Design the main body of a wall-hung battery case, 491 wide, 170 deep and 800 high (x from the middle, y from the front, z from the bottom). Separate pieces close its R25 corners, its top, and a recess 352 wide and 41.5 deep at the top of the back. The front cover's rim is 20 deep.

The back carries five M6 hanger bolts at z 702, 85 apart; two M6 buffers at x ±215, z 90; M5 studs at x −187 and 153, z 521 and 685, and at x 215, z 500; and a cell shelf 398 wide, whose rear flange is centred at z 20 and can only be reached from outside. Cells and their frame fill the back within x ±199 up to z 476, and their heat and vent gas must get out. Two people lift 58 kg by the sides, where closed pockets 116 x 62 sit at y 105, z 600. The mounting is proved at 2.4 kN. Indoors, IP20; 3,000 a year.

Everything hangs from the back, so back, sides and bottom are one sheet of 1.5 mm DC01, laser-cut with three walls folded. At 3,000 a year a drawing die for a tray this size would not pay. The folded walls stop where the R25 corners begin, and those are welded in. The walls start 20.5 behind the front, which leaves the cover's rim 0.5.

The hand openings are 80 x 30, at z 572 to 602. That is above the cells, so the case hangs upright when lifted. A bare 1.5 mm edge would cut into fingers, so the upper edge is hemmed inward to a grip 6 thick.

Eight 8 mm holes at z 20 let the shelf's flange be plug-welded from outside. Holes of 8.7 take M6 clinch nuts, and holes of 5 take the studs. Four fields of eight slots, centred at x ±220, lie beside the cells and near the top, so air and gas pass. They are 3 wide, too narrow for a finger.

The model, in build123d:

```python
"""Shell."""

import math
from build123d import *

WIDTH, DEPTH, HEIGHT, CORNER = 491, 170, 800, 25
SHEET = 1.5
HEAVY = 2
RIM = 20
RIM_GAP = 0.5
MID_Z = HEIGHT / 2
SHELL_Y = RIM + RIM_GAP
SIDE_X, ARC_X, ARC_Z = WIDTH / 2 - SHEET, WIDTH / 2 - CORNER, HEIGHT / 2 - CORNER
RECESS_W = 352
DECK_Z = HEIGHT - 40  # top of the interface plate
TRAY_Z = DECK_Z - SHEET
HANDLE_W, HANDLE_H, HANDLE_Y, HANDLE_Z = 80, 30, 95, 587
HEM = 12  # folded grip edge
SLOT_L, SLOT_W, SLOT_PITCH, SLOT_COUNT = 28, 3, 8, 8  # air and vent gas slots in the back
SLOT_FIELDS = [(x, z) for x in (-220, 220) for z in (170, 700)]
M4 = 4
M5 = 5
M6 = 6
CLINCH = {M4: (5.4, 7.9, 2), M5: (6.4, 8.7, 2), M6: (8.7, 11, 4)}  # clinch nuts: hole, body, height
BOND_X, BOND_Z = 215, 500  # studs of the cover's earth wire
SHELF_Z = 34
SHELF_REAR = 24
SHELF_WELDS, SHELF_WELD_D, SHELF_WELD_PITCH = 8, 8, 50  # plug welds through the shell's back; each takes 270 N of the proof load
SHELF_WELD_Z = SHELF_Z - HEAVY - SHELF_REAR / 2  # amid the flat of the rear flange
MOUNT_X = -17
MOUNT_Z = 603
MOUNT_H = 142
MOUNT_STUDS = [(MOUNT_X + x, MOUNT_Z + side * (MOUNT_H / 2 + 11)) for x in (-170, 170) for side in (-1, 1)]
RAIL_Z = 724
HANGER_PITCH, HANGER_BOLT_DROP = 85, 22
HANGER_BOLTS = [(HANGER_PITCH * k, RAIL_Z - HANGER_BOLT_DROP) for k in range(-2, 3)]
BUFFERS = [(-215, 90), (215, 90)]


def folded(plane, t, *path, skin=0):
    """The sketch of a folded sheet: the metal lies to the left of the path, and bends have t as inner radius. skin thickens it on both faces."""
    points = [Vector(p) for p in path]
    ways = [(b - a).normalized() for a, b in zip(points, points[1:])]
    lefts = [Vector(-w.Y, w.X) for w in ways]
    with BuildSketch(plane) as section:
        with BuildLine():
            for k in (0, -1):
                Line(points[k] - lefts[k] * skin, points[k] + lefts[k] * (t + skin))
            for face in (-skin, t + skin):
                last = points[0] + lefts[0] * face
                for corner, a, b, na, nb in zip(points[1:], ways, ways[1:], lefts, lefts[1:]):
                    turn = math.atan2(a.cross(b).Z, a.dot(b))
                    radius = 2 * t if turn > 0 else -t
                    centre = corner - a * radius * math.tan(turn / 2) + na * radius
                    bend = ThreePointArc(*[centre - n * (radius - face) for n in (na, (na + nb).normalized(), nb)])
                    if (bend @ 0 - last).length > 1e-6:
                        Line(last, bend @ 0)
                    last = bend @ 1
                Line(last, points[-1] + lefts[-1] * face)
        make_face()
    return section.sketch


edge, relief = WIDTH / 2, 2.5 * SHEET
grip = HANDLE_Z + HANDLE_H / 2
with BuildPart() as shell:
    with BuildSketch(Plane.XZ.offset(-DEPTH)):
        with Locations((0, MID_Z)):
            RectangleRounded(2 * SIDE_X, HEIGHT - 2 * SHEET, CORNER - SHEET)
        with Locations((-edge, MID_Z), (edge, MID_Z)):
            Rectangle(2 * relief, 2 * (ARC_Z + SHEET), mode=Mode.SUBTRACT)
        Rectangle(2 * (ARC_X + SHEET), 2 * relief, mode=Mode.SUBTRACT)
        with Locations((0, HEIGHT)):
            RectangleRounded(RECESS_W, 2 * (HEIGHT - TRAY_Z), SHEET, mode=Mode.SUBTRACT)
    extrude(amount=SHEET)
    for hand in (1, -1):
        side = [(hand * edge, SHELL_Y), (hand * edge, DEPTH), (hand * (edge - relief), DEPTH)]
        extrude(folded(Plane.XY.offset(MID_Z), SHEET, *side[::hand]), ARC_Z, both=True)
    extrude(folded(Plane.YZ, SHEET, (SHELL_Y, 0), (DEPTH, 0), (DEPTH, relief)), ARC_X, both=True)
    # Handle openings, their upper edges hemmed inward
    with BuildSketch(Plane.YZ), Locations((HANDLE_Y, HANDLE_Z + relief / 2)):
        Rectangle(HANDLE_W, HANDLE_H + relief)
    extrude(amount=edge, both=True, mode=Mode.SUBTRACT)
    for hand in (1, -1):
        inner = hand * (edge - 4 * SHEET)
        hem = [(inner, grip + HEM), (inner, grip), (hand * edge, grip), (hand * edge, grip + relief)]
        extrude(folded(Plane.XZ.offset(-HANDLE_Y), SHEET, *hem[::hand]), HANDLE_W / 2 - SHEET, both=True)
    with BuildSketch(Plane.XZ.offset(-DEPTH)):
        with Locations(*HANGER_BOLTS, *BUFFERS):
            Circle(CLINCH[M6][0] / 2)
        with Locations(*MOUNT_STUDS, (BOND_X, BOND_Z)):
            Circle(M5 / 2)
        with Locations((0, SHELF_WELD_Z)), GridLocations(SHELF_WELD_PITCH, 0, SHELF_WELDS, 1):
            Circle(SHELF_WELD_D / 2)
        with Locations(*SLOT_FIELDS), GridLocations(0, SLOT_PITCH, 1, SLOT_COUNT):
            SlotOverall(SLOT_L, SLOT_W)
    extrude(amount=SHEET, mode=Mode.SUBTRACT)

result = shell.part
```
